- 40,000 a year, for a 1000 V fuse base.
- The part covers the mouth of a well in a ceramic block, in which live screw heads sit, and lies between that block and an earthed steel sheet.
- Datum: centre of the block's footprint, on the steel; z up.
- The gap is 3.5 mm, held by four steel pillars of 8 mm diameter at x = -12 and 6, y = ±16.5. The screws' clamp must go through the pillars only.
- Above: the block, 40 x 51 mm, with a round-ended well 32 x 12 mm at its centre.
- Below: the steel, with a 26 x 20 mm opening centred on the datum. The steel ends at x = 16.5.
- A 3 mm hexagon key must reach the live screws at x = -7 and 10, y = 0.
- Warm, indoors; it must not feed a flame.

Since the pillars must take all the clamp, the pad is 3.2 mm thick in its 3.5 mm gap. The 0.3 mm of play leaves room for a thick moulding or one swollen by moisture. The pillars pass through 8.6 mm holes and keep it in place, so it needs no fixing of its own.

It measures 36 x 47 mm, inside the block's outline and 2 mm past each end of the well. A 30 x 20 mm recess in the top leaves 1.5 mm under the live heads, broken only by two 4.5 mm key holes. A 3 mm hexagon is about 3.5 mm over its corners, so it passes.

Glass-filled PA6 in a V-0 grade suits a warm, unloaded cover, and moulding makes every hole at once. The mould parts at the underside. The outside narrows upward and the holes and recess widen upward, each by 1 degree, so all of them release the same way.

The part in FreeCAD (millimetres):

```python
"""Pad."""

import math

import FreeCAD as App
import Part
from FreeCAD import Vector

OPENING_W = 20
OPENING_R = 4
LIVE_SCREWS = [(-7, 0), (10, 0)]
EARTHED_SCREWS = [(x, y) for x in (-12, 6) for y in (-16.5, 16.5)]  # the pillars, set back from the steel's end
STAND_OFF = 3.5  # the pillars hold the block this far above the steel
PAD_PLAY = 0.3  # even a thick or swollen pad takes none of the screws' clamp, which would pull on the epoxy that holds the pillars in the block
PAD_L, PAD_W, PAD_T, PAD_R = 36, 47, STAND_OFF - PAD_PLAY, 0.5
RECESS_L, RECESS_H, KEY_HOLE_D = 30, 1.7, 4.5  # its thin middle covers the well
PAD_HOLE_D = 8.6  # the pillars pass through it
DRAFT = 1


def rounded_rectangle(length, width, radius, z, inset=0):
    """A centred wire at height z, drawn in by inset on every side."""
    x, y = length / 2 - radius, width / 2 - radius
    r = radius - inset
    up = Vector(0, 0, 1)
    return Part.Wire([
        Part.makeLine(Vector(x + r, -y, z), Vector(x + r, y, z)),
        Part.makeCircle(r, Vector(x, y, z), up, 0, 90),
        Part.makeLine(Vector(x, y + r, z), Vector(-x, y + r, z)),
        Part.makeCircle(r, Vector(-x, y, z), up, 90, 180),
        Part.makeLine(Vector(-x - r, y, z), Vector(-x - r, -y, z)),
        Part.makeCircle(r, Vector(-x, -y, z), up, 180, 270),
        Part.makeLine(Vector(-x, -y - r, z), Vector(x, -y - r, z)),
        Part.makeCircle(r, Vector(x, -y, z), up, 270, 360),
    ])


slope = math.tan(math.radians(DRAFT))
floor_z = PAD_T - RECESS_H

pad = Part.makeLoft([
    rounded_rectangle(PAD_L, PAD_W, PAD_R, 0),
    rounded_rectangle(PAD_L, PAD_W, PAD_R, PAD_T, PAD_T * slope),
], True, True)
recess = Part.makeLoft([
    rounded_rectangle(RECESS_L, OPENING_W, OPENING_R, floor_z, RECESS_H * slope),
    rounded_rectangle(RECESS_L, OPENING_W, OPENING_R, PAD_T),
], True, True)
pad = pad.cut(recess)

# the edges around the recess's floor
floor_edges = [e for e in pad.Edges if abs(e.CenterOfMass.z - floor_z) < 1e-3]
pad = pad.makeFillet(PAD_R, floor_edges)

holes = [(x, y, PAD_HOLE_D / 2) for x, y in EARTHED_SCREWS]
holes += [(x, y, KEY_HOLE_D / 2) for x, y in LIVE_SCREWS]
for x, y, r in holes:
    pad = pad.cut(Part.makeCone(r, r + PAD_T * slope, PAD_T, Vector(x, y, 0)))

result = pad
Part.show(result)
```
